Two circular receptacles need a panel of their own at the rear of an electrical chassis, so that they can be wired on the bench and fitted as a module.

Measure from the chassis floor's top, the rear face, and the side of an upright divider at the panel's left. The chassis side wall begins 122 to the right. The first receptacle's centre is 32.5 right and 67.5 up, with a 31.75 thread; the second is 89.5 right and 115.5 up, with a 28.6 thread. Their square flanges, 38 and 35, sit behind the panel, each on four M3 studs in a square of 29.4 and 27. M4 nuts in the floor lie 34 in front of the rear face, 12.5 and 78.5 to the right.

Keep clear of a frame screw with an 8 mm head, 14 in front of the face and 111.5 right; it must be reachable from above. The room ends 153 up. Plugs are pushed and screwed on by hand. The second receptacle carries 208 V, so the panel must be earthed to the chassis. Build 2,000 a year.

A foot and a wall are one folded sheet of 3 mm steel, laser cut and powder coated.

The foot reaches 42 mm forward and takes the two floor screws. Carried across the full width it would cover the frame screw, so foot and lower wall stop 95.5 mm from the divider; only from 40 mm up does the wall widen to 120. The wall has no top lip, so a driver can go straight down to the screw. A lip would stiffen only the upper edge; it can't keep the wall from bending at its foot. It could be 8 mm deep, to end 2 mm short of the screw's head as seen from above, and that is too short to fold in 3 mm sheet.

Without a lip, a slot of 9.5 mm stays open above the live contacts, between the wall and the edge of the chassis lid, which lies 12.5 in front of the rear face. The lid's designer is asked for a flat tab there, 117 wide and 8 deep, so that nothing drops in. The lid goes on after the frame screw.

The panel is held at the foot alone, so the push of a plug sets its thickness. At the upper receptacle 50 N puts 5.8 N m on the foot. In 1.52 mm sheet, like the chassis floor's, the receptacle would give way by about 8 mm, and the stress at the screw holes would be about 180 MPa, which soft sheet steel may not bear. 3 mm brings 1 mm and 45 MPa; the receptacles, whose flanges sit behind the panel, stand out 1.5 mm less for it. Both deflections are the panel's alone: the floor's bending under the foot comes on top. Push on a fitted module to see how much, before the series is made.

Each receptacle hole is about 0.8 mm larger than its thread. The eight M3 x 8 studs for the flanges are welded to the panel's back before coating, with their threads masked; they are pieces of their own and not in the program. The panel leaves 1 mm to the divider and 2 mm to the side wall, enough to lower the wired module in. A toothed washer under each floor screw cuts through the coat and earths the panel.

CAD program (CadQuery, mm):

```python
"""Output panel, in the cabinet's axes: x runs to the rear, y to the right and z up.

The brief's datums lie at x = 260 (rear face), y = 111.5 (divider's side) and z = 516.52 (top of the chassis floor).
"""

import cadquery as cq

CHASSIS_Z = 515
FRAME_T = 1.52  # of the chassis floor
PANEL_T = 3  # of this panel, which bears the push of a plug on its foot alone
RELIEF = 3.5  # from the outside of the chassis side wall to the panel's edge
PANEL_X = 260
PANEL_TOP = 662
CHASSIS_Y = 235
CHASSIS_SIDE_Z = 570
OUTPUT_Y = 112
OUTPUT_NOTCH = (207, 557)
FLOOR_Z = CHASSIS_Z + FRAME_T
# centre (y, z) and thread diameter
REMOTE = ((144, 584), 31.75)  # circular shell 20, 1-1/4-18
OUTLET = ((201, 632), 28.6)  # circular shell 18, 1-1/8-18
CLEAR = {4: 4.8}
OUTPUT_SCREWS = [(226, y) for y in (124, 190)]

# Bends have an inside radius of one thickness
BEND = 2 * PANEL_T
START_Y = OUTPUT_Y + 0.5

# Foot on the chassis floor and the lower part of the panel
foot = (
    cq.Workplane("XZ", origin=(0, START_Y, 0))
    .moveTo(PANEL_X - 42, FLOOR_Z)
    .lineTo(PANEL_X - BEND, FLOOR_Z)
    .tangentArcPoint((BEND, BEND))
    .lineTo(PANEL_X, CHASSIS_SIDE_Z)
    .lineTo(PANEL_X - PANEL_T, CHASSIS_SIDE_Z)
    .lineTo(PANEL_X - PANEL_T, FLOOR_Z + BEND)
    .tangentArcPoint((-PANEL_T, -PANEL_T))
    .lineTo(PANEL_X - 42, FLOOR_Z + PANEL_T)
    .close()
    .extrude(-(OUTPUT_NOTCH[0] - START_Y))
)

# Upper part of the panel
face = (
    cq.Workplane("XZ", origin=(0, START_Y, 0))
    .moveTo(PANEL_X, OUTPUT_NOTCH[1])
    .lineTo(PANEL_X, PANEL_TOP)
    .lineTo(PANEL_X - PANEL_T, PANEL_TOP)
    .lineTo(PANEL_X - PANEL_T, OUTPUT_NOTCH[1])
    .close()
    .extrude(-(CHASSIS_Y - RELIEF - START_Y))
)

panel = foot.union(face)

for spot, thread in (REMOTE, OUTLET):
    panel = panel.cut(
        cq.Workplane("YZ", origin=(PANEL_X, 0, 0))
        .pushPoints([spot])
        .circle(round(thread + 0.8, 1) / 2)
        .extrude(5, both=True)
    )

panel = panel.cut(
    cq.Workplane("XY", origin=(0, 0, FLOOR_Z))
    .pushPoints(OUTPUT_SCREWS)
    .circle(CLEAR[4] / 2)
    .extrude(2 * PANEL_T, both=True)
)

result = panel
```
